We need the foot plate of a 2.2 kg walking robot, two a year, for flat indoor floors.

Datum: the point on the plate's top face midway between the two front screws of the ankle servo's holder, with x forward and y outward. The holder stands on the plate, from x = -24.5 to 13, and is screwed down with four M3 at y = -24 and 24, in rows at x = 0 and x = -11. The ankle's roll axis runs fore and aft at y = -10.1, and the robot's midline lies at y = -43.1, with the other foot beyond it. A 1.5 mm rubber sole is glued underneath and needs a flat face.

The centre of mass is about 200 mm above the floor, at x = 0, and over the midline when the robot stands on both feet. The robot must be able to lean 14 degrees forward or back without tipping. On one leg its weight comes up to 5 mm inward of the ankle axis, and the whole 22 N may land on any edge.

A lean of 14 degrees moves the weight 200 x tan 14 = 50 mm, so the plate reaches 56 mm back and 68 mm forward. It is 65 mm wide. The inner edge lies 22.4 mm inward of the ankle axis, well past the 5 mm asked, and 10.6 mm short of the midline, so the feet stay 21 mm apart.

It is laser cut from 2 mm 5052 aluminium, without folds. The four screw holes are countersunk from below, 1.65 mm deep, so the heads lie flush and the sole sticks to a flat face.

Six 16 mm holes take about 6.5 g off each foot. The pair in front of the holder makes the weakest section, with 33 mm of metal left. With 22 N on the toe edge, 44 mm ahead, it sees 22 x 44 / (33 x 2² / 6) = 44 MPa, far below yield.

The outline is symmetrical from side to side, so one piece serves both feet. Its corners are rounded to 12 mm.

The model, in CadQuery:

```python
"""Foot. z = 0 is its underside, where the sole is glued; the datum lies on its top face, z = 2."""

import cadquery as cq

EAR_PITCH = 48
HORN_TOP = 18.5
T = 2
U_SPAN = 56
U_MID = HORN_TOP + T - U_SPAN / 2  # the datum, measured forward from the underside of the servo's mounting ears
REAR_ROW = U_MID - 11
FOOT_FRONT = 68
FOOT_BACK = -56
FOOT_W = 65
FOOT_R = 12
FOOT_HOLE, FOOT_ROWS, FOOT_PITCH = 16, (50, 24, -38), 26
SINK_D, SINK_HOLE = 6.7, 3.4  # ISO 10642 M3

END_HOLES = [(x, z) for x in (-EAR_PITCH / 2, EAR_PITCH / 2) for z in (U_MID, REAR_ROW)]
FOOT_HOLES = [(x, y) for x in FOOT_ROWS for y in (-FOOT_PITCH / 2, FOOT_PITCH / 2)]
FOOT_SCREWS = [(z - U_MID, x) for x, z in END_HOLES]

foot = (
    cq.Workplane("XY")
    .box(FOOT_FRONT - FOOT_BACK, FOOT_W, T, centered=(True, True, False))
    .edges("|Z")
    .fillet(FOOT_R)
    .translate(((FOOT_FRONT + FOOT_BACK) / 2, 0, 0))
    .pushPoints(FOOT_HOLES)
    .circle(FOOT_HOLE / 2)
    .cutBlind(T)
    .copyWorkplane(cq.Workplane("YX"))
    .pushPoints([(y, x) for x, y in FOOT_SCREWS])
    .cskHole(SINK_HOLE, SINK_D, 90)
)

result = foot
```
